- Part: the floor of a small wooden battery cart, towed by a toy robot. 20,000 a year.
- Datum: the cart's middle line, directly above the axle.
- Two side pieces stand on the floor. Each sends two tabs down through it, 8 mm long and 2.5 mm thick, centred 19.75 mm from the middle line, at 0 and 32 mm ahead.
- Wheels: 31 mm diameter, inner faces nominally 23.25 mm from the middle line. They turn loose and need something to stop them moving inward.
- A cell holder, 32 mm wide, is taped on top with a pad 24 × 30 mm centred 24 mm ahead.
- Leads and a plug need the space from 44 mm ahead onward.
- Pressing in cells: 20 N downward, up to 57 mm ahead.
- Joined with wood glue in class.

I start from the wheels. If the floor is 46 mm wide, its long edges stand 0.25 mm inside the wheels and stop them moving inward, so no extra washers are needed.

It runs from 42 mm ahead of the axle to 7 mm behind, 49 mm in all. The front edge leaves the plug's space free and still supports the whole tape pad.

Four slots of 8.1 × 2.6 mm take the tabs with 0.1 mm for glue. Outside them 1.95 mm of wood remains, so the slots stay closed and the floor holds the sides apart at the right width.

Laser-cut plywood of 2.5 mm is stiff enough: 20 N midway between the sides makes 20 × 39.5 / 4 = 198 N mm, about 4 MPa over the full length. That load hangs on the glue. At its furthest forward it puts 20 × 57 / 32 = 36 N on the two front slots, whose 80 mm² of long faces see 0.45 MPa.

The part in CadQuery (millimetres):

```python
"""Cart floor. Sketched in x, across from the middle line, and v, toward the rear. The brief's datum, above the axle, is at v = 94."""

import cadquery as cq

PLY = 2.5
TAB = 8
GLUE_GAP = 0.1  # a slot is this much larger than its tab, both ways
CORNER = 1
CART_INNER, FLOOR_WIDTH = 37, 46
CART_FRONT, CART_REAR = 52, 101
CART_X = (CART_INNER + PLY) / 2
FLOOR_TAB_V = 62
AXLE_V = 94


def both(x, y):
    return [(-x, y), (x, y)]


slots = (
    cq.Workplane("XY")
    .pushPoints(both(CART_X, FLOOR_TAB_V) + both(CART_X, AXLE_V))
    .rect(PLY + GLUE_GAP, TAB + GLUE_GAP)
    .extrude(PLY)
)

floor = (
    cq.Workplane("XY", origin=(0, CART_FRONT, 0))
    .box(FLOOR_WIDTH, CART_REAR - CART_FRONT, PLY, centered=(True, False, False))
    .edges("|Z")
    .fillet(CORNER)
    .cut(slots)
)

result = floor
```
